Please design the piece that carries a grill basket: it frames the box mouth, runs back to the grip and hangs on a 10 mm hook behind it. Datum: x = 0 at the basket's far end, y = 0 on its mid-plane, z = 0 through the grip's grooves.

- 1.4 mm upright ribs weld inside it, sinking 0.5 mm: centres at y = ±65.8 (x 18.5 to 222.5) and at x = 8.0.
- A 2.5 mm crossbar welds below: x = 227, z = -2.75, ends at y = ±69.5.
- Hinge coil: 10 mm bore, axis x = 5.8, z = 2.8, shared with a 4 mm lid wire.
- Grip: x 359 to 471; side grooves 3.9 mm wide, floors at y = ±14, press fit.
- Lock ring, 39.2 x 18.5 mm inside: goes on from behind, slides on the handle, stops near x = 275.

Full, level or on edge, it bears 3.2 N m at x = 359. Length limit 600 mm. It is coated and used over a barbecue. 50,000 a year.

One closed loop of 4 mm steel wire does all of this, so no weld sits where the handle bends hardest. Two legs share the 3.2 N m: 3,200 / (2 x 6.28 mm³) = 255 MPa, against 355 for S355. On edge, an estimated 400 needs cold-drawn wire that still has 500 MPa after the coat's cure. The same 4 mm is 0.1 mm tight in the grip's grooves.

But the grooves are open to the sides, and straight legs would only touch their floors. On edge, basket and food (14.5 N) pull the lower leg outward at the grip's front end with about (3,200 / 112 + 14.5) / 2 = 21.5 N. So each free leg is bent in by 2.2 mm at x = 365: the grip then springs the legs apart, and each presses on its floor with 28 N. Held at shoulder and loop, each leg is bent there by about 28 N x 44 mm = 1,230 N mm, and 1,230 / 6.28 mm³ = 196 MPa. On edge this spring's stress adds to the load's estimated 205 in the upper leg: together they are the 400 above, so the 500 MPa wire is needed for both. Level, the two bend the leg at right angles, which makes √(255² + 196²) = 322 MPa. The frame is therefore made of cold-drawn C9D wire, ordered with a 0.2% proof stress of at least 500 MPa after the coat's cure.

The rim's sides run at y = ±68, which gives the ribs their 0.5 mm of sink, and its far side lies at x = 5.8 in the coil. From x = 227 the shoulders close in to legs at y = ±16 by x = 272. The free legs lean in to y = ±13.8 at x = 365 and are back at ±16 by x = 504, where a short straight leads into the loop. The shoulders' widening stops the ring. Behind the grip a half circle joins the legs and ends at x = 530. It is 36 mm wide outside, so the ring slips over it, and 28 mm inside for the hook.

The wire is CNC bent in one plane with 8 mm corners on the centre line, butt welded on a straight and dressed flush.

CAD program (OpenSCAD, mm):

```openscad
// Main frame.

$fn = 96;

LENGTH = 530;
WIDTH = 140;
FRAME_D = 4;  // cold-drawn C9D, 0.2% proof stress 500 MPa or more after the coat's cure
COIL_D = 0.8;
COIL_R = 5.4;
HINGE_X = COIL_R + COIL_D / 2;
SHOULDER_X = 227;
NECK_X = 272;
RIM_Y = (WIDTH - FRAME_D) / 2;
LEG_Y = 16;
FRAME_R = 8;
LOOP_X = LENGTH - FRAME_D / 2 - LEG_Y;
RIM = [[NECK_X, LEG_Y], [SHOULDER_X, RIM_Y], [HINGE_X, RIM_Y]];
WAIST_X = 365;
WAIST = 2.2;  // each free leg stands in this far, so it pinches the grip's front end with 28 N

// A path is a list of [point, heading].
function ahead(heading) = [cos(heading), sin(heading)];
function left(heading) = [-sin(heading), cos(heading)];

function arc(centre, r, heading, turn) =
    let (steps = ceil(abs(turn) / 360 * $fn))
    [for (i = [0 : steps])
        let (h = heading + turn * i / steps)
        [centre - sign(turn) * r * left(h), h]];

// Rounds the corner at b, on the way from a to c.
function bend(a, b, c, r) =
    let (
        h = atan2(b.y - a.y, b.x - a.x),
        turn = (atan2(c.y - b.y, c.x - b.x) - h + 540) % 360 - 180,
        start = b - r * tan(abs(turn) / 2) * ahead(h)
    )
    arc(start + sign(turn) * r * left(h), r, h, turn);

// Both sides, from the round end to the hinge; a butt weld closes it.
function frame_path(side) =
    let (points = concat(
        side,
        [for (i = [len(side) - 1 : -1 : 0]) [side[i].x, -side[i].y]]
    ))
    concat(
        [for (i = [1 : len(points) - 2])
            each bend(points[i - 1], points[i], points[i + 1], FRAME_R)],
        arc([side[0].x, 0], side[0].y, 0, 180)
    );

// As bent, before the grip springs the legs apart; a short straight leads each leg into the round end.
function main_frame_path() =
    let (leg = [[LOOP_X, LEG_Y], [LOOP_X - FRAME_R, LEG_Y], [WAIST_X, LEG_Y - WAIST]])
    frame_path(concat(leg, RIM));

// Round wire along a closed, flat path.
module wire(path, d) {
    n = len(path);
    m = $fn;
    points = [
        for (station = path, j = [0 : m - 1])
            let (
                a = 360 * j / m,
                p = station[0] + d / 2 * cos(a) * left(station[1])
            )
            [p.x, p.y, d / 2 * sin(a)]
    ];
    faces = [
        for (i = [0 : n - 1], j = [0 : m - 1])
            let (next_i = (i + 1) % n, next_j = (j + 1) % m)
            [i * m + j, next_i * m + j, next_i * m + next_j, i * m + next_j]
    ];
    polyhedron(points = points, faces = faces, convexity = 6);
}

wire(main_frame_path(), FRAME_D);
```
